- In a robot's wrist, a hollow shaft ends in a mitre gear, and a second shaft runs on through it. This part holds the gear on, and supports both shafts beyond it.
- Datum: the gear's apex, z forwards.
- Hollow shaft: nose 30.02 mm across with a 22.5 mm bore, ending at z 6. The gear's front face is at z −24.5.
- The mating gear comes within 20.3 mm of the axis.
- A bearing 45 × 68 × 12 in the wrist's web, from z 36 to 48, carries this part.
- Inside it, at the same z, sits the second shaft's bearing, 20 × 42 × 12, its outer ring set with retaining compound. That shaft is 22 mm thick, with a 25 mm collar from z 32 to 36.
- A seal 22 × 28 × 4, at z 26, keeps gear oil out of the hollow shaft.
- Loads: about 1 kN across and 0.6 kN along, at 3,000 rpm.
- 400 a year.

All surfaces share one axis and two bearings depend on it, so I turn the sleeve from 42CrMo4. Its front and rear bores and the outer bearing seat are then ground in line.

The rear bore is 29.98 mm, a press fit of 0.04 mm on the nose over about 30 mm. This gives some 33 MPa of pressure and 11 kN of grip at a friction of 0.12, against 0.6 kN of thrust. No thread or pin is needed, and the end face keeps the gear on its seat.

The body is 37 mm across. It passes the mating gear with 1.8 mm to spare and still leaves 3.5 mm of wall over the nose.

A 49 mm collar stops the outer bearing at z 36, and an inner shoulder stops the other one there too. Nested like this, both support the second shaft right behind its own gear. The front ends 0.3 mm short of the bearings' faces.

The part in build123d (millimetres):

```python
"""Toe sleeve."""

import math
from typing import NamedTuple
from build123d import *

PRESS = 0.02  # on the diameter of a pressed seat
SLIP = 0.02  # on the seat of a bearing's ring that is not pressed


def machine(*features):
    """Takes the features off the part that is being built."""
    if features:
        add([solid for feature in features for solid in feature.solids()], mode=Mode.SUBTRACT)


def revolved(profile, mode=Mode.ADD):
    """Revolves points (diameter, z) about z in the part that is being built."""
    with BuildSketch(Plane.XZ) as half:
        add(Face(Wire.make_polygon([(d / 2, z) for d, z in profile])))
    revolve(half.sketch, Axis.Z, mode=mode)


def steps(z0, *lands, chamfer=0.5, bore=False):
    """The points of a stepped shaft or bore from z0 on. Each land is (diameter, z at its end); outer corners are chamfered, and slight steps tapered."""
    points, way = [], -1 if bore else 1
    for k, (d, z1) in enumerate(lands):
        c = min(chamfer, (z1 - z0) / 4)
        before, after = [way * (d - lands[j][0]) if 0 <= j < len(lands) else math.inf for j in (k - 1, k + 1)]
        points += [(d - way * 2 * c, z0), (d, z0 + c)] if before > 3 * c > 0 else [(d, z0 + 2 * c * (before > 0))]
        points += [(d, z1 - c), (d - way * 2 * c, z1)] if after > 3 * c > 0 else [(d, z1 - 2 * c * (after > 0))]
        z0 = z1
    return points


class Turned(NamedTuple):
    """A turned piece along z: outside and bore as points (diameter, z) with z rising, and grooves (root diameter, z, width)."""

    outside: list
    bore: list = ()
    grooves: list = ()

    def build(self):
        revolved([*self.outside, *(self.bore[::-1] or [(0, self.outside[-1][1]), (0, self.outside[0][1])])])
        for d, z, width in self.grooves:
            revolved([(d, z), (d + 12, z), (d + 12, z + width), (d, z + width)], Mode.SUBTRACT)


APEX_X = {"A5": -269, "A6": -179}
NECK_BEARING = (45, 68, 12)
SEAT = 0.01  # on a journal under a bearing's ring
HOLLOW_MITRE_BORE = 30
MITRE_TOE = 24.5
MITRE_BACK = 41.5
SHIM = 0.5


def turned(blank, *features):
    """A turned piece with what is milled or drilled into it afterwards."""
    with BuildPart() as piece:
        blank.build()
        machine(*features)
    return piece.part


TOE_BEARING = (20, 42, 12)
GEAR_SHOULDER = MITRE_BACK + SHIM
TOE_SEAL = (22, 28, 4)
BEVEL_NOSE = 6
TOE_Z = APEX_X["A6"] - APEX_X["A5"] - GEAR_SHOULDER - TOE_BEARING[2]
TOE_END, TOE_SEAL_Z = TOE_Z + TOE_BEARING[2] - 0.3, TOE_Z - 6 - TOE_SEAL[2]
TOE_SLEEVE = Turned(
    steps(-MITRE_TOE, (37, TOE_Z - 3), (49, TOE_Z), (NECK_BEARING[0] + SEAT, TOE_END)),
    steps(-MITRE_TOE, (HOLLOW_MITRE_BORE - PRESS, BEVEL_NOSE + 1), (25, TOE_SEAL_Z), (TOE_SEAL[1], TOE_Z - 1), (34, TOE_Z), (TOE_BEARING[1] + SLIP, TOE_END), chamfer=0.3, bore=True),
)

result = turned(TOE_SLEEVE)
```
